Six MOSFETs on a ring-shaped driver board have to lose their heat to an aluminium cover, and something must bridge the gap. Each is 6 × 5.15 mm and 1 mm high. They sit in pairs at 120, 180 and 240 degrees, 15 mm out from the axis and 2.9 mm either side of each direction.

A rib on the cover comes down to 0.8 mm above them. It is a curved strip at radius 14.6, 5 mm wide, 146 degrees long between the centres of its round ends, centred on 180 degrees. The gap varies a little with board and cover tolerances, and the cover goes on blind, so the piece should already be in place on it. The hottest MOSFET makes 3 W. The MOSFETs must stay insulated from the cover. One per actuator, 2,000 a year.

A varying gap over live parts rules out a metal spacer, and paste wouldn't stay put while the cover goes on. A soft silicone gap filler insulates, gives way, and sticks to the rib by its own adhesive face.

Standard 1 mm sheet is squeezed to 0.8, a fifth of its thickness. That keeps it in contact if the gap opens slightly, without pressing hard on the solder joints.

Each MOSFET lies under about 24 mm² of pad. With a ceramic-filled grade of 6 W/mK, 0.8 mm gives some 5.6 K/W, so the hottest one's top sits about 17 K above the rib. An ordinary grade of 1.5 W/mK would make that 67 K. The chip inside is hotter still: a package of this kind passes heat through its plastic top at about 20 K/W, which adds up to 60 K if all 3 W go that way. A chip good for 150 °C then needs the rib below about 73 °C.

The outline copies the rib: one curved strip serves all six, which is quicker to place than six small pieces. It is cut on a steel-rule die.

The model, in build123d:

```python
"""Thermal pad."""

import math
from build123d import *

PHASE_ANGLES = (120, 180, 240)
SINK_R = 14.6
SINK_W = 5
SINK_ARC = 146
PAD_T = 1


def polar(r, angle):
    return r * math.cos(math.radians(angle)), r * math.sin(math.radians(angle))


def arc_strip(radius, width, arc, about=0):
    """A curved strip with round ends, centred on the direction about."""
    a, b, half = about - arc / 2, about + arc / 2, width / 2
    tip = lambda angle, way: Vector(polar(radius, angle)) + Vector(polar(half, angle + 90 * way))
    arcs = [[polar(radius + half, t) for t in (a, about, b)], [polar(radius + half, b), tip(b, 1), polar(radius - half, b)],
            [polar(radius - half, t) for t in (b, about, a)], [polar(radius - half, a), tip(a, -1), polar(radius + half, a)]]
    return Face(Wire([Edge.make_three_point_arc(*points) for points in arcs]))


with BuildPart() as pad:
    extrude(arc_strip(SINK_R, SINK_W, SINK_ARC, PHASE_ANGLES[1]), PAD_T, dir=(0, 0, 1))

result = pad.part
```
